- The last safeguard at a robot's shoulder: it stops the upper arm if the controller fails.
- Datum: shoulder axis, x forward, z up, on the turret's milled side face.
- The controller's limits are 100° back and 160° forward from upright. Contact should come 2° later.
- The arm carries a 40 mm round buffer. With the arm upright, its centre is at x = −25, z = 175 mm. It covers the first 25 mm in front of the face.
- M10 threads in the face at (−75, −115), (−75, −155), (−30, −160) and (15, −160).
- A reducer rim of 110.5 mm radius lies inside, and the turret's deck is at z = −185.
- Drive peak: 3,060 N m, either way.
- Forty needed each year, for indoor use.

One sector can stop both directions, because the arm's forbidden range lies below the axis. I laser-cut it from 12.7 mm S235 plate, drill it and paint it.

The buffer runs at a radius of 177 mm. Half its width takes up 6.5°, and 2° is the overrun. This puts the two radial edges 83° apart. The inner radius of 114 mm clears the reducer's rim by 3.5 mm. The outer radius is 195 mm, and a straight cut at z = −181 keeps the plate off the deck.

At peak the buffer pushes with 3,060/0.177 = 17.3 kN. The force lies in the plate's plane, where it is stiffest. Without counting friction, each of the four M10 screws takes 4.3 kN directly. Twist brings the worst one to about 10.7 kN. Over 58 mm² that makes about 185 MPa of shear, which a class 8.8 screw withstands.

This covers a drive that pushes from rest. An arm that runs in at its full 175°/s hits harder: a 20 kg load 1.76 m from the axis alone brings 290 J. At 17.3 kN that takes 17 mm to stop, and the buffer's rubber is under 12 mm thick. So the stop isn't proven for such a run. Before it counts as the last safeguard, an arm must be run into each edge at full speed and load, and the stop must hold.

The part in build123d (millimetres):

```python
"""J2 stop. A sector under the reducer; the arm's buffer meets its two radial edges.

J2 is the shoulder axis. The brief's datum lies at (150, -85, 525) here, and the plate grows from the face toward -y.
"""

import math
from typing import NamedTuple
from build123d import *

J2_OUT = 150
J2_UP = 525
PLATE = 12.7
MOTOR_BACK = 85
J2_LIMITS = (-100, 160)
OVERRUN = 2
J2_STOP_R, J2_STOP_Z = (114, 195), 344  # the plate's inner and outer edge about J2, and its lower edge
SIDE_Y = -MOTOR_BACK  # the turret's milled side face
BUFFER_AT, J2_BUFFER = (-25, 175), (40, 16, 26)
THREADS = {3: (0.5, 2.5, 3.4, 6.5, 5.5), 4: (0.7, 3.3, 4.5, 8, 7), 5: (0.8, 4.2, 5.5, 9.5, 8.5), 6: (1, 5, 6.6, 11, 10), 8: (1.25, 6.8, 9, 15, 13),
           10: (1.5, 8.5, 11, 18, 16), 12: (1.75, 10.2, 13.5, 20, 18), 16: (2, 14, 17.5, 26, 24)}
DRILL_POINT = 140


def facing(way, x=0.0, y=0.0, z=0.0):
    """The plane through a point that looks along an axis."""
    normal = {"X": Vector(1, 0, 0), "Y": Vector(0, 1, 0), "Z": Vector(0, 0, 1)}[way[1]] * (1 if way[0] == "+" else -1)
    return Plane(origin=(x, y, z), x_dir=(0, 1, 0) if way[1] == "X" else (1, 0, 0), z_dir=normal)


def ring_of(diameter, count, first=0.0):
    return [(diameter / 2 * math.cos(a), diameter / 2 * math.sin(a)) for a in (math.radians(first + 360 * k / count) for k in range(count))]


class Holes(NamedTuple):
    """A pattern of holes sunk into a plane. Kinds: drilled, tapped, reamed."""
    name: str
    plane: Plane
    spots: list
    d: float
    depth: float
    kind: str = "drilled"
    through: bool = True
    head: float = 0
    sink: float = 0

    @property
    def drill(self):
        return THREADS[self.d][1] if self.kind == "tapped" else round(self.d, 1) - 0.3 - 0.2 * (self.d > 13) if self.kind == "reamed" else self.d

    @property
    def drill_depth(self):
        return self.depth if self.through or self.kind == "drilled" else self.depth + (3 * THREADS[self.d][0] if self.kind == "tapped" else 1.5)

    def profile(self):
        mouth = [(0, 0), (self.head / 2, 0), (self.head / 2, -self.sink), (self.d / 2, -self.sink)] if self.head else [(0, 0), (self.d / 2, 0)]
        if self.through:
            return [*mouth, (self.d / 2, -self.depth), (0, -self.depth)]
        r, end = self.drill / 2, -self.drill_depth
        step = [(r, -self.depth), (r, end)] if self.kind != "drilled" else []
        return [*mouth, (self.d / 2, -self.depth), *step, (0, end - r / math.tan(math.radians(DRILL_POINT / 2)))]


def tapped(name, plane, spots, size, depth, through=False):
    return Holes(name, plane, spots, size, depth, "tapped", through)


def clearance(name, plane, spots, size, depth, sink=0.0):
    return Holes(name, plane, spots, THREADS[size][2], depth, head=THREADS[size][3] if sink else 0, sink=sink)


def eased(points):
    """An outline of (u, v) corners; a third number chamfers that corner."""
    out = []
    for before, point, after in zip(points[-1:] + points[:-1], points, points[1:] + points[:1]):
        here = Vector(*point[:2])
        near = [here + (Vector(*p[:2]) - here).normalized() * point[2] for p in (before, after)] if len(point) > 2 else [here]
        out += [(p.X, p.Y) for p in near]
    return out


def turned(profile, plane=Plane.XY):
    """The solid that an (r, z) outline sweeps about the plane's normal."""
    with BuildPart() as solid:
        with BuildSketch(Plane.XZ):
            with BuildLine():
                Polyline(*eased(profile), close=True)
            make_face()
        revolve(axis=Axis.Z)
    return solid.part if plane is Plane.XY else solid.part.moved(plane.location)


def outline(points):
    """A face through (u, v) corners; a third number rounds that corner."""
    with BuildSketch() as face:
        with BuildLine():
            Polyline(*[p[:2] for p in points], close=True)
        make_face()
        for u, v, radius in (p for p in points if len(p) > 2):
            fillet(face.vertices().sort_by_distance((u, v, 0))[0], radius)
    shape = face.sketch.face()
    return shape if shape.normal_at().Z > 0 else -shape


def cut(*features):
    """Sinks holes and bores into the part that is being built."""
    for feature in features:
        tool = turned(feature.profile())
        with Locations(*[feature.plane.location * Pos(u, v) for u, v in feature.spots]):
            add(tool, mode=Mode.SUBTRACT)


J2_FACE = facing("-Y", J2_OUT, SIDE_Y, J2_UP)
TURRET_STOP_TAPS = tapped("J2 stop", J2_FACE, [(-75, -115), (-75, -155), (-30, -160), (15, -160)], 10, 20)
J2_STOP_SCREWS = clearance("Turret screws", J2_FACE.offset(PLATE), TURRET_STOP_TAPS.spots, 10, PLATE)

(inner, outer), lead = J2_STOP_R, math.degrees(math.atan2(*BUFFER_AT))
touch = OVERRUN + math.degrees(math.asin(J2_BUFFER[0] / 2 / math.hypot(*BUFFER_AT)))
start, end = J2_LIMITS[1] + lead + touch, 360 + J2_LIMITS[0] + lead - touch
with BuildPart() as stop:
    with BuildSketch(J2_FACE):
        Circle(outer)
        Circle(inner, mode=Mode.SUBTRACT)
        add(outline([(0, 0), *[ring_of(4 * outer, 1, 90 - angle)[0] for angle in (start, end)]]), mode=Mode.INTERSECT)
        with Locations((0, J2_STOP_Z - J2_UP)):
            Rectangle(4 * outer, outer, align=(Align.CENTER, Align.MAX), mode=Mode.SUBTRACT)
    extrude(amount=PLATE)
    cut(J2_STOP_SCREWS)

result = stop.part
```
